At the top of a lift's ball screw, a pair of angular-contact bearings, 32 mm outside, must be held down in its housing by the outer rings alone. Heights count from the floor of the housing's 56 mm recess. The bearings' top face is 2 mm below it. A locknut of 25 mm diameter turns with the screw from there up to 6 mm, and a motor stand closes the recess 8 mm above the floor. The floor has four M4 threads on a 43 mm circle. If the slide is driven onto its lower stop, the bearings push up with 2.1 kN. One per lift, 20 lifts a year.

Clamping the rings, and not the housing floor, is the whole task. The spigot is 2.8 mm long for a 2 mm step, so the flange stays 0.8 mm off the floor and the screws' full pull reaches the bearings.

The part is round and is turned from 6061 bar in two chuckings. The spigot is 31.8 mm, to enter the 32 mm seat. The 27 mm bore leaves 1 mm round the locknut. The flange is 54 mm across and 5 mm thick; its top lies 5.8 mm above the floor, 2.2 mm below the motor stand. Countersunk screws keep that gap free.

At 2.1 kN each M4 carries 525 N, so tightening them to 1 kN each is enough. The flange then bends over the 5.6 mm from spigot to screw circle: 4,000 x 5.6 / (100 x 5² / 6) = 54 MPa, which aluminium stands easily.

CAD program (CadQuery, mm):

```python
"""Bearing retainer. Its spigot clamps the thrust bearings' outer rings.
Z = 0 is the housing's top face; the recess floor lies at z = -12."""

import cadquery as cq

CLEARANCE = {3: 3.4, 4: 4.5, 5: 5.5, 6: 6.6, 8: 9}
SUNK_HEAD = 2.24  # ISO 10642 head, in diameters
THRUST_TOP = -14
RETAINER, RETAINER_BORE, RETAINER_NOSE = (54, -11.2, -6.2), 27, 31.8  # its flange stays 0.8 off the floor, more than the pair's tolerance
SCREW_D, SCREW_CIRCLE = 4, 43

diameter, bottom, top = RETAINER

result = (
    cq.Workplane("XY", origin=(0, 0, THRUST_TOP))
    .circle(RETAINER_NOSE / 2)
    .extrude(bottom - THRUST_TOP)
    .faces(">Z")
    .workplane()
    .circle(diameter / 2)
    .extrude(top - bottom)
    .faces(">Z")
    .workplane()
    .hole(RETAINER_BORE)
    .faces(">Z")
    .workplane(origin=(0, 0, top))
    .polarArray(SCREW_CIRCLE / 2, 45, 360, 4)
    .cskHole(CLEARANCE[SCREW_D], SUNK_HEAD * SCREW_D, 90)
)
```
